Shaft of a robot servo motor, 4,000 a year. Positions in mm from the mounting face, rearward positive.

- Pinion: a separate piece, teeth from −34.5 to −20.5. Its shank, 11.54 h5 where it grips, enters the shaft at −20, ends at 6 and is to be pressed in.
- Seal sleeve: bore 18.5, from −5 to 3.
- Front bearing: 20 × 12, from 9 to 21; takes thrust both ways, with a 1 mm shim and a DIN 471 circlip ahead of it.
- Rotor sleeves: bore 17, from 34.5 to 97.5, key 5 × 5 × 56.
- Rear bearing: 12 × 8, from 112 to 120.
- Brake hub: bore 10, from 137 to 149, key 3 × 3 × 10, circlip behind.
- Resolver rotor: bore 8, from 156 to 172, key 2 × 2 × 8, on a 1.2 mm washer; M6 nut behind.
- The keys set the magnets' angle to the resolver's.
- Peak: 7.2 N m, with 1,630 N across and 615 N along at the teeth.

Everything but the keys slides on from one end or the other, so the diameters fall both ways from a 24 mm collar at 21 to 24, which also backs the front bearing.

The bending moment peaks at that bearing: 1,630 N × 42.25 mm = 69 N m. The worst section is where the rotor's keyway begins, with 53 N m left on about 396 mm³, or 135 MPa before the notch. Quenched and tempered 42CrMo4 carries that without hardening after machining. The shaft is turned, its keyways are milled, and every seat is ground in one holding to keep them on one axis.

The nose is bored 11.5 H6, 26 deep, to a flat floor that stops the pinion. A 6 mm pocket beyond takes the trapped air. The bearing seats are k4, so the inner rings never run loose. The sleeve's seat is only 0.015 over, because the pressed pinion swells the nose. All three keyways lie on one line, which fixes poles to resolver.

The part in FreeCAD (millimetres):

```python
"""Shaft."""

import math
import FreeCAD as App
import Part
from FreeCAD import Vector

LEAD_IN = 0.5
EDGE = 0.3
SLIP = 0.03  # play of a rotor sleeve on shaft and key
FLANGE_T = 18
SPIGOT_H = 3
SEAL_SLEEVE_Z = -5
SEAL_SLEEVE_L = 8
FRONT_BORE = 20
FRONT_W = 12
REAR_BORE = 12
REAR_W = 8
FRONT_BEARING_Z = FLANGE_T + SPIGOT_H - FRONT_W
RETAINER_Z = FRONT_BEARING_Z + FRONT_W
SHIM_T = 1
HOUSING_L = 94
SEAM_Z = FLANGE_T + HOUSING_L
STACK_Z = 34.5
SHEET_T, SHEETS = 0.5, 126
STACK_L = SHEETS * SHEET_T
STACK_END_Z = STACK_Z + STACK_L
ROTOR_BORE = 17
ROTOR_KEY = dict(width=5, length=56, in_shaft=3)  # DIN 6885 A; it clocks the poles to the resolver's key
TIP_Z = -34.5
PINION_FACE = 14.5
NOSE_Z = TIP_Z + PINION_FACE
SHANK_D, SHANK_L = 11.5, 26  # as thick as the teeth; the press fit starts 7 inside the shaft's nose
AIR_POCKET_D, AIR_POCKET_L = 6, 5  # takes the air that the shank drives ahead
REAR_BEARING_Z = SEAM_Z
HUB_Z = 137
HUB_L = 12
HUB_BORE = 10
HUB_KEY = dict(width=3, length=10, in_shaft=1.8)  # DIN 6885 A
RESOLVER_Z = 156
RESOLVER_L = 16
RESOLVER_BORE = 8
RESOLVER_END_Z = RESOLVER_Z + RESOLVER_L
RESOLVER_KEY = dict(width=2, length=8, in_shaft=1.2)  # DIN 6885 A
NUT_D = 6
NUT_PITCH = 1
SUPPORT_T = 1.2
NOSE_D, NOSE_TIP_D, NOSE_CONE = 18.5, 13, 0.6
COLLAR_D, COLLAR_L, NECK_D, TAIL_D = 24, 3, 15, 11.5
SEAL_SLEEVE_PRESS = 0.015
BEARING_FIT, HUB_FIT, KEY_FIT, KEY_PLAY = 0.004, 0.01, 0.02, 0.2
SHAFT_END_Z = 182.5
THREAD_RELIEF_D, THREAD_RELIEF_W = 4.6, 2
END_CENTRE_D, END_CENTRE_DEPTH = 2.5, 2.2
FRONT_CLIP = dict(groove=19, slot=1.3, thick=1.2)  # DIN 471 20
HUB_CLIP = dict(groove=9.6, slot=1.1)  # DIN 471 10
FRONT_CLIP_Z = FRONT_BEARING_Z - SHIM_T - FRONT_CLIP["thick"]
SHAFT_STEPS = [  # diameter, and where it ends
    (NOSE_D - 0.1, SEAL_SLEEVE_Z),
    (NOSE_D + SEAL_SLEEVE_PRESS, SEAL_SLEEVE_Z + SEAL_SLEEVE_L),
    (FRONT_BORE + BEARING_FIT, RETAINER_Z),
    (COLLAR_D, RETAINER_Z + COLLAR_L),
    (FRONT_BORE + 1, STACK_Z),
    (ROTOR_BORE - SLIP, STACK_END_Z),
    (NECK_D, REAR_BEARING_Z),
    (REAR_BORE + BEARING_FIT, REAR_BEARING_Z + REAR_W + 1),
    (TAIL_D, HUB_Z),
    (HUB_BORE - HUB_FIT, RESOLVER_Z - SUPPORT_T),
    (RESOLVER_BORE - HUB_FIT, RESOLVER_END_Z - LEAD_IN),
    (NUT_D, SHAFT_END_Z),
]


def tan(degrees):
    return math.tan(math.radians(degrees))


def half_section(*points):
    """Half the section of a round piece, from (diameter, z) corners."""
    corners = [Vector(d / 2, 0, z) for d, z in points]
    return Part.Face(Part.makePolygon([*corners, corners[0]]))


def shaft_outline(diameters):
    """(diameter, z) corners from nose to tail, with a lead-in at the start of each seat."""
    corners, start = [(NOSE_TIP_D, NOSE_Z)], NOSE_Z + NOSE_CONE
    for before, d, after, (_, end) in zip([diameters[0], *diameters], diameters, [*diameters[1:], 0], SHAFT_STEPS):
        rise, fall = (step if step < LEAD_IN else EDGE if after else NUT_PITCH for step in ((d - before) / 2, (d - after) / 2))
        corners += [(d - 2 * rise, start), (d, start + rise)] if rise > 0 else [(d, start)]
        corners += [(d, end - fall), (d - 2 * fall, end)] if fall > 0 else [(d, end)]
        start = end
    return list(dict.fromkeys((round(d, 3), round(z, 3)) for d, z in corners))


def keyway(key, seat, z):
    """Round-ended cutter for a key, centred at z, from the keyway's floor outwards."""
    x = seat / 2 - key["in_shaft"]
    r = (key["width"] - KEY_FIT) / 2  # P9
    h = (key["length"] + KEY_PLAY) / 2 - r
    a, b = Vector(x, -r, z - h), Vector(x, -r, z + h)
    c, d = Vector(x, r, z + h), Vector(x, r, z - h)
    outline = Part.Wire([
        Part.LineSegment(a, b).toShape(),
        Part.Arc(b, Vector(x, 0, z + h + r), c).toShape(),
        Part.LineSegment(c, d).toShape(),
        Part.Arc(d, Vector(x, 0, z - h - r), a).toShape(),
    ])
    return Part.Face(outline).extrude(Vector(key["width"], 0, 0))


SHAFT_GROOVES = [  # diameter, start, width
    (FRONT_CLIP["groove"], FRONT_CLIP_Z, FRONT_CLIP["slot"]),
    (HUB_CLIP["groove"], HUB_Z + HUB_L, HUB_CLIP["slot"]),
    (THREAD_RELIEF_D, SHAFT_STEPS[-2][1], THREAD_RELIEF_W),
]
KEYWAYS = [(HUB_KEY, HUB_BORE, HUB_Z + HUB_L / 2), (RESOLVER_KEY, RESOLVER_BORE, RESOLVER_Z + RESOLVER_L / 2), (ROTOR_KEY, ROTOR_BORE, STACK_Z + STACK_L / 2)]

floor = NOSE_Z + SHANK_L  # the pinion is pressed home against it
pocket = [(0, floor + AIR_POCKET_L + AIR_POCKET_D / 2 / tan(70)), (AIR_POCKET_D, floor + AIR_POCKET_L), (AIR_POCKET_D, floor)]
socket = [*pocket, (SHANK_D, floor), (SHANK_D, NOSE_Z + EDGE), (SHANK_D + 2 * EDGE, NOSE_Z)]
section = half_section(*socket, *shaft_outline([d for d, _ in SHAFT_STEPS]), (END_CENTRE_D, SHAFT_END_Z), (0, SHAFT_END_Z - END_CENTRE_DEPTH))
shaft = section.revolve(Vector(0, 0, 0), Vector(0, 0, 1), 360)
for d, z, width in SHAFT_GROOVES:
    ring = Part.makeCylinder(COLLAR_D / 2, width, Vector(0, 0, z))
    shaft = shaft.cut(ring.cut(Part.makeCylinder(d / 2, width, Vector(0, 0, z))))
for key, seat, z in KEYWAYS:
    shaft = shaft.cut(keyway(key, seat, z))

result = shaft.removeSplitter()
Part.show(result)
```
